Please design the flexible wiper that a vacuum's brush roller carries between its bristle rows. It flicks crumbs off hard floors at 1,200 rpm, and meets grit, hair and the odd damp patch. There are two on each roller, so 100,000 a year.

All sizes are from the roller's axis. The hard ABS core has a radius of 9 mm. Its groove is 1.6 mm wide with a floor at radius 7.5 mm, and is 136 mm long. Seen from above the groove it is a shallow V: 4.2 mm to one side of the centreline at both ends, and 4.2 mm to the other side at the middle. The wiper is glued in.

The floor is 18 mm below the axis, and the chamber round the roller has a radius of 20 mm. Low down behind the roller, the ramp that leads the dirt up comes closer, to 19.5 mm from the axis. It should touch a hard floor without pressing on it.

Touching but not pressing puts the tip at a radius of 18 mm. That also leaves 2 mm to the chamber wall, and 1.5 mm to the ramp.

I use nitrile rubber, because it bends, stands grit and takes glue, and press it to shape in a mould. A strip cut from flat sheet would have to be forced into the V and would try to straighten out of its glue.

The blade is 1.6 mm thick all the way, the same as the groove, so it needs no separate foot. It sits 1.5 mm deep, and 9 mm stands free to bend over grit. Its root edge is curved to the groove's floor.

Following the V does more than fit the groove. At the tip, 4.2 mm to each side of an 18 mm radius is about 13 degrees each way, so the blade's contact with the floor is spread over some 27 degrees of turn instead of slapping down along its whole length at once.

CAD program (CadQuery, mm):

```python
"""Roller blade."""

import cadquery as cq

ROLLER_D = 38
ROLLER_L = 142
CORE_R = 9


def vee(swing, width, half=ROLLER_L / 2 - 3):
    """The shallow V of a bristle row or blade, seen along x."""
    return cq.Workplane("YZ").polyline([
        (swing - width / 2, -half), (swing + width / 2, -half), (width / 2 - swing, 0),
        (swing + width / 2, half), (swing - width / 2, half), (-width / 2 - swing, 0),
    ]).close()


def on_vee(swing, width, r0, r1, half=ROLLER_L / 2 - 3):
    ring = cq.Workplane("XY").circle(r1).circle(r0).extrude(ROLLER_L, both=True)
    return vee(swing, width, half).extrude(r1 + 1).intersect(ring)


GROOVE_R = CORE_R - 1.5
BLADE_SWING = 4.2

blade = on_vee(BLADE_SWING, 1.6, GROOVE_R, ROLLER_D / 2 - 1)

result = blade
```
